Cover for the flank of a driverless warehouse vehicle. Lengths run from the vehicle's middle, heights from the floor, in mm.

- It lies on a flat steel frame with M5 threads at ±428 (208 high), ±430 (45 high) and ±230 (45 high).
- The end covers' edges stand at ±484 at height 25, ±433 at 124 and ±463 at 252. The deck's edge is at 253.5. Leave an even seam.
- Outer face 4 mm proud of the frame, nothing standing out from it.
- A safety scanner behind it looks out between heights 132 and 172. It sits 225 towards the tail, on both flanks.
- People brush past it and lift it off for wheel changes.
- 400 a year, preferably one piece for both sides.

The scanner sits at the same end on both flanks, so a panel turned round for the other side has it at the opposite end. I make the panel symmetrical about its middle, with a slot 706 mm long and 40 high, and one piece then serves both sides.

It is 4 mm 5052 aluminium, cut by laser. The thickness fills the step to the outer face and takes a flush M5 head: the countersink is 2.7 mm deep and leaves 1.3 mm under it. Aluminium keeps a panel of 965 x 227 mm light to lift off.

The ends follow the neighbours' shallow points at 1.5 mm, measured lengthwise; square to the edge the seam is 1.3 mm below the point and 1.5 mm above it. Slot corners are rounded 2 mm. Because hands meet every edge, the router breaks them on both faces before powder coating.

CAD program (build123d, mm):

```python
"""Side panel."""

from build123d import *

HEIGHT = 330
FLOOR_GAP = 25
SKIN = 4
SEAM = 1.5
WING_TOP, WING_TIP, WING_FOOT = (482, HEIGHT), (433, 124), (484, FLOOR_GAP)  # y, z of the shell's pointed edge
SCAN_LOW = 132
SCAN_HIGH = 172
SIDE_SLOT_HALF, SIDE_TOP = 353, 252
SIDE_SCREWS = [(428, 208), (430, 45), (230, 45)]
SUNK_HOLE, SUNK_HEAD = 5.8, 11.2  # ISO 10642 M5
CUT = Mode.SUBTRACT


def both(points):
    """An outline from its right half."""
    return [*points, *[(-u, v) for u, v in reversed(points)]]


def wing_y(z):
    """The shell's pointed edge at height z."""
    y1, z1 = WING_TOP if z > WING_TIP[1] else WING_FOOT
    return WING_TIP[0] + (y1 - WING_TIP[0]) * (z - WING_TIP[1]) / (z1 - WING_TIP[1])


def facing(origin, z_dir, x_dir):
    return Location(Plane(origin=origin, x_dir=x_dir, z_dir=z_dir))


SIDE_PANEL_SCREWS = both(SIDE_SCREWS)

with BuildPart() as panel:
    with BuildSketch(Plane.YZ):
        Polygon(*both([(wing_y(z) - SEAM, z) for z in (FLOOR_GAP, WING_TIP[1], SIDE_TOP)]), align=None)
        with Locations((0, (SCAN_LOW + SCAN_HIGH) / 2)):
            RectangleRounded(2 * SIDE_SLOT_HALF, SCAN_HIGH - SCAN_LOW, 2, mode=CUT)
    extrude(amount=SKIN)
    with Locations(*[facing((SKIN, y, z), (1, 0, 0), (0, 1, 0)) for y, z in SIDE_PANEL_SCREWS]):
        CounterSinkHole(SUNK_HOLE / 2, SUNK_HEAD / 2, SKIN + 1, 90)

result = panel.part
```
